The tail bearings of a spindle motor need a seat in which they can slide as the shaft warms. The datum is the motor body's rear face, with x positive outward, in mm; y and z start at the axis.

- Two bearings, 32 outside, from x = -15.5 to 2.5; radial load 44 N.
- Ahead of them a 2 thick washer and a wave spring, 31.5 x 24.5 and 2.5 long as fitted, pressing 180 N towards the motor.
- Shaft: 17.5 across.
- Body: aluminium, bore 60.4, M3 threads at y ±15.3, z ±29.8.
- Air ducts open beyond |y| 19.3 and radius 32.3; keep them free.
- Coils end at x = -23.7.
- A lid, 52 across, has a 1 deep spigot that must stay 0.5 off the bearing; three M3 screws on radius 22.
- About 75 °C; 5,000 a year.

Sliding needs a few microns of play, hot or cold. In aluminium the bore would open by 0.02 mm more than the rings at 75 °C, so the seat is C45, the same kind of metal as the rings. It is turned, and its bore and spigot are ground in one holding.

The bore is 32.006 mm. Its floor lies at x = -20, where spring, washer and bearings add up, and is 2 mm thick with a 19 mm hole for the shaft. The hub is 38 mm outside, so the wall is 3 mm, and it ends 1.7 mm short of the coils.

The spring pushes the floor towards the motor and so presses the flange's ears on the body; the screws don't carry the preload. The 4 mm flange brings the lid's spigot to 0.5 mm from the bearing. Two ears, 38 mm wide, reach the M3 screws at top and bottom and leave the ducts open. A 60.39 mm spigot, 3 mm long, centres the seat.

CAD program (CadQuery, mm):

```python
"""Rear seat."""

import math

import cadquery as cq

BODY_L = 145
REAR_BORE = 60.4
SPIGOT_L = 3
SPIGOT_PLAY = 0.01
M3_CLEAR = 3.4


def four(y, z):
    return [(y, z), (-y, z), (-y, -z), (y, -z)]


SEAT_SCREWS = four(15.3, 29.8)
BRG_D = 32
REAR_BRG_X = 129.5
BREAK = 0.5
FLANGE_T, FLANGE_D, EAR_W, EAR_H, HUB_D, SLIDE_D, SEAT_BORE = 4, 56, 38, 65.4, 38, BRG_D + 0.006, 19
SPRING_L = 2.5
WASHER_T = 2
WASHER_X = REAR_BRG_X - WASHER_T
SEAT_FLOOR = WASHER_X - SPRING_L - BODY_L
HUB_X = SEAT_FLOOR - 2
SEAT_OUT = [(HUB_X, HUB_D - 4), (HUB_X + 2, HUB_D), (-SPIGOT_L, HUB_D), (-SPIGOT_L, REAR_BORE - 1),
            (BREAK - SPIGOT_L, REAR_BORE - SPIGOT_PLAY), (0, REAR_BORE - SPIGOT_PLAY)]
SEAT_IN = [(HUB_X, SEAT_BORE), (SEAT_FLOOR, SEAT_BORE), (SEAT_FLOOR, SLIDE_D), (FLANGE_T - BREAK, SLIDE_D), (FLANGE_T, BRG_D + 1)]
LID_SCREWS = 3
LID_SCREW_R = 22


def section(outside):
    """Half section of a turned piece."""
    points = [(x, d / 2) for x, d in outside]
    return cq.Workplane("XY").polyline([(outside[0][0], 0), *points, (outside[-1][0], 0)]).close()


def corners_on(body, d):
    """Where lugs meet the circle of diameter d."""
    return body.edges("|X").filter(
        lambda e: abs(math.hypot(e.Center().y, e.Center().z) - d / 2) < 0.01 and abs(e.Center().z) > 1
    )


ears = cq.Workplane("YZ").rect(EAR_W, EAR_H).extrude(FLANGE_T).edges("|X").fillet(3)
flange = cq.Workplane("YZ").circle(FLANGE_D / 2).extrude(FLANGE_T).union(ears)
flange = corners_on(flange, FLANGE_D).fillet(8)

seat = (
    flange
    .union(section(SEAT_OUT).revolve(360, (0, 0, 0), (1, 0, 0)))
    .cut(section(SEAT_IN).revolve(360, (0, 0, 0), (1, 0, 0)))
    .copyWorkplane(cq.Workplane("YZ", origin=(FLANGE_T, 0, 0)))
    .pushPoints(SEAT_SCREWS)
    .hole(M3_CLEAR)
    .copyWorkplane(cq.Workplane("YZ", origin=(FLANGE_T, 0, 0)))
    .polarArray(LID_SCREW_R, 0, 360, LID_SCREWS)
    .hole(3)
)

result = seat
```
